A robot's wheel axle, 16 mm thick, lies in a groove in the underside of an aluminium carriage, and this cap clamps it there from below. Take x across the axle from its centre line, and y outward from its inner end. The axle has a flat, 7.7 mm wide and 7 mm below its centre, from y 0 to 37, where the carriage ends. The carriage's face is 5 mm below the centre, in a channel 39 mm wide, with M6 threads at x ±13, y 10 and 30. The motor's 8 mm lead comes out of the axle's inner end and needs a P-clip at y -10, with an M5 screw at x 12.5. Up to 725 N presses up on the wheel, 46 mm beyond the carriage. 800 a year.

The cap must press on the axle and not on the carriage. It bears on the flat, and so stands 2 mm clear of the carriage's face; the screws' whole pull goes into the axle.

Four M6 screws at 6 N m pull with about 5 kN each. The wheel's load levers the axle down with 33 N m, which needs about 2 kN of the 20 kN.

That pull sets the thickness. Each side's 10 kN acts 11 mm from the load on the flat, or 111 N m. In 10 mm S235 over 37 mm of length this is 180 MPa, against 235 MPa yield.

The width is 38 mm, for 0.5 mm of play each side in the channel. A tail runs 18 mm past the axle's end and has a tapped M5 hole for the clip, so the lead comes off with the wheel. The plate is laser cut, drilled, tapped and zinc plated.

The model, in FreeCAD:

```python
"""Axle cap. Bears on the axle's flat and stands 2 mm clear of the carriage, so that the screws, tightened to 6 N m, squeeze the axle into its groove. Its tail carries the lead's clip.

Here y runs outward from the robot's middle, so the axle's inner end lies at y 126; z runs up from the cap's underside, and its top bears on the flat.
"""

import FreeCAD as App
import Part
from FreeCAD import Vector

RIGHT, LEFT = -1, 1
SIDES = (RIGHT, LEFT)
CLEAR = {3: 3.4, 4: 4.5, 5: 5.5, 6: 6.6, 8: 9}  # clearance holes, ISO 273
SHAFT_Y = 146
CARRIAGE_R = 17
CAP_W = 38
CAP_T = 10
CAP_END_Y = 108
CLAMP_SCREWS = (26, 20)
CLAMP_BOLTS = [(i * CLAMP_SCREWS[0] / 2, side * SHAFT_Y + j * CLAMP_SCREWS[1] / 2) for side in SIDES for i in (-1, 1) for j in (-1, 1)]
P_CLIP_EYE = 8.5
LEAD_D = 8
LEAD_CLIP_Y = 116
LEAD_CLIP_SCREW = (LEAD_D / 2 + P_CLIP_EYE, LEAD_CLIP_Y)

part = Part.makeBox(CAP_W, SHAFT_Y + CARRIAGE_R - CAP_END_Y, CAP_T, Vector(-CAP_W / 2, CAP_END_Y, 0))
part = part.makeFillet(3, [e for e in part.Edges if e.BoundBox.ZLength > CAP_T / 2])

holes = [Part.makeCylinder(CLEAR[6] / 2, CAP_T + 2, Vector(x, y, -1)) for x, y in CLAMP_BOLTS[4:]]
holes.append(Part.makeCylinder(5 / 2, CAP_T + 2, Vector(*LEAD_CLIP_SCREW, -1)))
part = part.cut(holes)

result = part
Part.show(result)
```
